A steering servo stands on this cover in its chassis pocket, and its electronics are reached by removing it. Heights are from the pocket floor. The lead end is that of the 40 x 20 mm nominal outline, 0.18 mm inside the case's own face at the seam.

1. Closes a case of 40.36 x 20.36 mm with 1.2 mm walls, at a height of 2.9 mm, with a gasket 0.85 mm high and 0.5 mm wide between them. The case is rebated by 0.2 mm over the gasket.
2. Held by four 2 mm screws, 2.4 mm in from the sides of the 40 x 20 mm nominal outline. Their heads, 3.8 mm across and 1.66 mm high, must not touch the floor. They run through columns in the case's corners, which reach 4.5 mm in from those sides at the seam.
3. The motor, 16 mm across, is centred 30.45 mm from the lead end. Its end plate is at 3.0 mm; a 4.4 mm boss reaches down to 1.8 mm and two tags to 1.5 mm.
4. A foam pad, 7 x 11 x 3 mm, is stuck under the circuit board at 8.6 mm, centred 11.8 mm from the lead end. Keep it pressed.
5. A rubber boot with a flange 6.6 mm wide crosses the wall at the lead end.
6. Splash-proof; 100,000 a year.

The motor's tags come down to 1.5 mm, so the floor can be only 1.2 mm thick. I mould the cover in ABS as a shallow tray.

The corners are stepped up by 1.3 mm and the screw seats lie at 1.7 mm, so the heads end just above the pocket floor with 1.2 mm of plastic under them. A lip 0.9 mm high locates the cover inside the case wall. It is cut away at the boot's flange and along the motor end, and thinned to 0.7 mm beside the motor.

The gasket lies in a groove 0.4 mm deep just outside the lip and passes inside the screws, so water in the screw holes stays outside. Groove and rebate leave it 0.6 mm of height, which squeezes it by 0.25 mm.

Ribs rise to 6.5 mm under the foam pad and squeeze it by 0.9 mm, which holds the board up without a fastener. Two more end 0.1 mm below the motor's end plate and back it if its fixing lets go.

The part in build123d (millimetres):

```python
"""Bottom cover."""

from math import radians, tan
from build123d import *

CASE_L, CASE_W, CORNER_R = 40, 20, 1
LOW_SEAM = 2.9
SEAM = 23.4
DRAFT = 0.5
LEAN = tan(radians(DRAFT))
SEAM_BREAK = 0.1
WALL = 1.2
PLAY, LEAD_IN = 0.1, 0.3
DECK = 20.2
ROOM_R = 0.4
UNDER_DECK = DECK - WALL
FOOT = (SEAM - LOW_SEAM) * LEAN  # how far each side stands out at the lower seam
LOWER_GROOVE_W = 0.75
GROOVE_DEEP = 0.4
LIP_INSET = WALL + PLAY - FOOT
LOWER_GROOVE = LIP_INSET - LOWER_GROOVE_W / 2
STEP_H, STEP_SIZE, BOTTOM_R = 1.3, 4.8, 0.3
LIP_H, LIP_T = 0.9, 1.1
SCREW_HEAD_D = 3.8
SCREW_INSET = 2.4
COLUMN_R = 2.3
CLEAR_D = 2.2
SCREW_SEAT = 1.7
SCREW_PLACES = [(x, side * (CASE_W / 2 - SCREW_INSET)) for x in (SCREW_INSET, CASE_L - SCREW_INSET) for side in (1, -1)]
USUAL, STOUT = (20, 1.25, 0.65), (25, 1.2, 0.75)
STAGES = [(10, 53, 0.3, 1.2, USUAL), (12, 48, 0.3, 1.6, USUAL), (10, 35, 0.4, 2.8, STOUT), (10, 32, 0.5, 5.2, STOUT)]
CENTRES = [module * (pinion + wheel) / 2 for pinion, wheel, module, _, _ in STAGES]
OUTPUT_X = 10.5
MIDDLE_X = OUTPUT_X + CENTRES[3]
MOTOR_X = MIDDLE_X + CENTRES[0]
MOTOR_D = 16
MOTOR_L = 16
BOARD_Z = 8.6
PAD_L = 7
PAD_W = 11
PAD_T = 3
PAD_SQUEEZE = 0.9
PAD_X = 11.8
BOOT_FLANGE = (6.6, 2.6)
UP = (Align.CENTER, Align.CENTER, Align.MIN)


def level(z):
    return Plane.XY.offset(z)


def outline(z, inset=0):
    """The case's outline at height z."""
    inset += (z - SEAM) * LEAN
    with BuildSketch(level(z)) as sketch:
        with Locations((CASE_L / 2, 0)):
            RectangleRounded(CASE_L - 2 * inset, CASE_W - 2 * inset, max(CORNER_R - inset, 0.3))
    return sketch.sketch


def corner_squares(z, size, radius):
    """A rounded square that reaches in by size from each corner of the case."""
    with BuildSketch(level(z)) as sketch:
        with Locations((CASE_L / 2, 0)), GridLocations(CASE_L, CASE_W, 2, 2):
            RectangleRounded(2 * size, 2 * size, radius)
    return sketch.sketch


def room_outline(z, inset):
    """A line that lies inset from the case's sides and passes inside the four screws."""
    grow = inset - WALL
    with BuildSketch(level(z)) as sketch:
        with Locations((CASE_L / 2, 0)):
            Rectangle(CASE_L - 2 * inset, CASE_W - 2 * inset)
        add(corner_squares(0, SCREW_INSET + COLUMN_R + grow, COLUMN_R + grow), mode=Mode.SUBTRACT)
        fillet([v for v in vertices() if min(CASE_W / 2 - abs(v.Y), CASE_L / 2 - abs(v.X - CASE_L / 2)) < inset + 0.01], max(ROOM_R - grow, ROOM_R / 2))
    return sketch.sketch


def seam_band(z, middle, width):
    """A strip along such a line, for a gasket or its groove."""
    return room_outline(z, middle - width / 2) - room_outline(z, middle + width / 2)


def turned(points, x=0, y=0, rounds=()):
    """A body of revolution about an upright axis at x, y, from (radius, height) points; rounds are (point, radius of its fillet)."""
    with BuildPart() as body:
        with BuildSketch(Plane.XZ):
            Polygon(*points, align=None)
            for corner, radius in rounds:
                fillet(vertices().sort_by_distance(corner)[0], radius)
        revolve(axis=Axis.Z)
    return Pos(x, y) * body.part


corner = STEP_SIZE + WALL
with BuildPart() as cover:
    extrude(outline(LOW_SEAM), amount=-LOW_SEAM, taper=DRAFT)
    chamfer(cover.faces().sort_by(Axis.Z)[-1].edges(), SEAM_BREAK)
    extrude(corner_squares(0, STEP_SIZE, COLUMN_R), amount=STEP_H, mode=Mode.SUBTRACT)
    fillet(cover.faces().sort_by(Axis.Z)[0].edges(), BOTTOM_R)

    # The gasket's groove, a lip that laps the seam except at the boot and the motor end, the tray inside it, and the screw seats
    inset = LIP_INSET
    extrude(room_outline(LOW_SEAM, inset), amount=LIP_H)
    chamfer(cover.edges().group_by(Axis.Z)[-1], LEAD_IN)
    extrude(seam_band(LOW_SEAM, LOWER_GROOVE, LOWER_GROOVE_W), amount=-GROOVE_DEEP, mode=Mode.SUBTRACT)
    with BuildSketch(level(LOW_SEAM)):
        with Locations((MOTOR_X, 0)):
            Circle(MOTOR_D / 2 + 2 * PLAY)
        with Locations((CASE_L - SCREW_INSET - COLUMN_R, 0)):
            Rectangle(corner, CASE_W, align=(Align.MIN, Align.CENTER))
    extrude(amount=LIP_H, mode=Mode.SUBTRACT)
    with Locations((0, 0, LOW_SEAM)):
        Box(2 * (inset + LIP_T), BOOT_FLANGE[0] + 2 * PLAY, LIP_H, align=UP, mode=Mode.SUBTRACT)
    with BuildSketch(level(WALL)):
        with Locations((CASE_L / 2, 0)):
            Rectangle(CASE_L - 2 * (inset + LIP_T), CASE_W - 2 * (inset + LIP_T))
            with GridLocations(CASE_L, CASE_W, 2, 2):
                RectangleRounded(2 * corner, 2 * corner, COLUMN_R + WALL, mode=Mode.SUBTRACT)
    extrude(amount=LOW_SEAM + LIP_H - WALL, mode=Mode.SUBTRACT)
    fillet(cover.faces().filter_by_position(Axis.Z, WALL - 0.01, WALL + 0.01).filter_by(Plane.XY).edges(), WALL / 3)
    for x, y in SCREW_PLACES:
        seat_r = SCREW_HEAD_D / 2 + 0.1
        add(turned([(0, 0), (seat_r, 0), (seat_r, SCREW_SEAT), (CLEAR_D / 2, SCREW_SEAT), (CLEAR_D / 2, LOW_SEAM), (0, LOW_SEAM)], x, y), mode=Mode.SUBTRACT)

    # Ribs that press the pad, and two that back the motor's end plate
    with BuildSketch(level(WALL)):
        with Locations((PAD_X, 0)):
            Rectangle(PAD_L - 3, WALL)
            with GridLocations(PAD_L - 3, 0, 2, 1):
                Rectangle(WALL, PAD_W - 2)
    extrude(amount=BOARD_Z - PAD_T + PAD_SQUEEZE - WALL, taper=DRAFT)
    with BuildSketch(level(WALL)):
        with Locations((MOTOR_X, 0)), GridLocations(MOTOR_D - 6, 0, 2, 1):
            SlotOverall(4, WALL, rotation=90)
    extrude(amount=UNDER_DECK - MOTOR_L - 0.1 - WALL, taper=DRAFT)

result = cover.part
```
